A servo motor pokes out of a robot's elbow housing, and this cover keeps paint mist and wiping water off it. The housing is a barrel 148 mm across whose end is cut at 14° to square; from the point where the elbow axis meets that cut, the motor's 70 mm round tail reaches 22 mm outward, while its 80 mm square body, with corners on a 102 mm circle, ends 5 mm below. Four M4 threads run parallel to the axis on a 135 mm circle at 45°, each in a seat 8 mm across, sunk 1.2 mm below the slanted rim, and a foam gasket on the rim should be squeezed from 2 to 1.4 mm and no further; 300 a year.

The cover has to follow a slanted rim while its screws stay parallel to the axis, and it must limit the gasket's squeeze. Moulding builds all of that into one ABS shell 3 mm thick.

It is a shallow round cap, 38 mm high on the axis with a bevelled edge, and its rim is cut at the same 14°. Inside, the roof stays about 14 mm beyond the motor's tail.

Each screw sinks into a groove down the side, so that its head is reached straight along the axis. Because the rim slants, the four seats lie at two different heights, each 4 mm above its own point of the rim. Under each seat a 7 mm foot reaches 2.6 mm past the rim, through the 1.4 mm gap and into the sunk seat, so it meets metal and the foam cannot be crushed.

The sides taper for release, and inner corners at the grooves are rounded to 2 mm.

The model, in FreeCAD:

```python
"""Elbow cap. The origin is where the elbow axis meets the cap's own rim, 1.4 mm outward of the housing's cut; +z points outward along the axis."""

import math

import FreeCAD as App
import Part
from FreeCAD import Vector

X, Z = Vector(1, 0, 0), Vector(0, 0, 1)
COVER_WALL, COVER_SEAT = 3, 4
COVER_ROOT, SEAT_ROOT = 2, 0.6  # radii where walls meet inside a cover, and round the seat of a screw's head
FOAM_GAP = 1.4
CLEAR = {3: 3.4, 4: 4.5, 5: 5.5, 6: 6.6, 8: 9, 10: 11, 12: 14}
HEAD = {3: 5.5, 4: 7, 5: 8.5, 6: 10, 8: 13, 10: 16, 12: 18}


def polar(radius, angle):
    return radius * math.cos(math.radians(angle)), radius * math.sin(math.radians(angle))


def circle_of(pcd, count, start=0):
    return [polar(pcd / 2, start + 360 * k / count) for k in range(count)]


def rod(d, start, end, point):
    """A round bar between two heights."""
    return Part.makeCylinder(d / 2, end - start, Vector(point[0], point[1], start))


def slot(length, d, z):
    """The outline of a slot that runs from the z axis along x."""
    r = d / 2
    a, b = Vector(0, -r, z), Vector(length, -r, z)
    c, e = Vector(length, r, z), Vector(0, r, z)
    return Part.Wire([
        Part.LineSegment(a, b).toShape(),
        Part.Arc(b, Vector(length + r, 0, z), c).toShape(),
        Part.LineSegment(c, e).toShape(),
        Part.Arc(e, Vector(-r, 0, z), a).toShape(),
    ])


ELBOW_RADIUS = 74
SEAM_SLANT = 14
ELBOW_CAP_HOLES, CAP_SPOT = circle_of(135, 4, 45), 1.2


def seam_z(y):
    return y * math.tan(math.radians(SEAM_SLANT))


def seam(part, first, second):
    """The edges along which two bodies of a part meet, without those on the rim."""
    skins = [body.Shells[0] for body in (first, second)]
    edges = []
    for e in part.Edges:
        p = e.valueAt(e.FirstParameter + 0.37 * (e.LastParameter - e.FirstParameter))
        if p.z - seam_z(p.y) < 0.01:
            continue
        if all(skin.distToShape(Part.Vertex(p))[0] < 1e-3 for skin in skins):
            edges.append(e)
    return edges


def flutes(part, points, outward, height, grow, seats, sunk=0):
    """Sinks each screw into a groove down the cover's side, over a foot that limits the gasket's squeeze; grow adds the wall round it."""
    grooves = []
    for k, point in enumerate(points):
        floor = -30 if grow else COVER_SEAT + seats[k]
        sections = []
        for rise in (0, (height - floor) / 2, height - floor):
            width = 8.4 + 1.6 * grow + 2 * rise * math.tan(math.radians(1.1))
            sections.append(slot(16, width, floor + rise))
        groove = Part.makeLoft(sections, True, False)
        groove = groove.makeFillet(SEAT_ROOT, [e for e in groove.Edges if e.CenterOfMass.z < floor + 0.1])
        groove.rotate(Vector(0, 0, 0), Z, outward[k])
        groove.translate(Vector(point[0], point[1], 0))
        grooves.append(groove)
        part = part.cut(groove)
        if not grow:
            part = part.fuse(rod(HEAD[4], floor - COVER_SEAT - FOAM_GAP - sunk, floor - 1, point))
    return part, grooves


def round_roots(room, plain, grooves):
    """Rounds the corners in which the grooves' walls meet the inside of the cover."""
    return room.makeFillet(COVER_ROOT, [edge for groove in grooves for edge in seam(room, groove, plain)])


ELBOW_CAP = (28, 38, 10)


def elbow_cap_form(wall=0):
    side, top, bevel = ELBOW_CAP
    r = ELBOW_RADIUS - wall
    shoulder = side - wall / 3
    skirt = Part.makeCone(r + 0.7, r - 0.5, shoulder + 25, Vector(0, 0, -25))
    crown = Part.makeCone(r - 0.5, r - bevel + wall / 2, top - wall - shoulder, Vector(0, 0, shoulder))
    plain = skirt.fuse(crown)
    plain = plain.makeFillet(3, [e for e in plain.Edges if isinstance(e.Curve, Part.Circle) and e.CenterOfMass.z > 0])
    plain.rotate(Vector(0, 0, 0), Z, -45)  # the round faces start and end inside a groove

    below = Part.makeBox(200, 200, 60, Vector(-100, -100, -60))
    below.rotate(Vector(0, 0, 0), X, SEAM_SLANT)
    plain = plain.cut(below)

    part, grooves = flutes(plain, ELBOW_CAP_HOLES, (45, 135, 225, 315), top + 1, wall, [seam_z(y) for _, y in ELBOW_CAP_HOLES], CAP_SPOT)
    if wall:
        part = round_roots(part, plain, grooves)
    return part


form = elbow_cap_form
holes = ELBOW_CAP_HOLES

part = form().cut(form(COVER_WALL))
for point in holes:
    part = part.cut(rod(CLEAR[4], -30, 30, point))

result = part
Part.show(result)
```
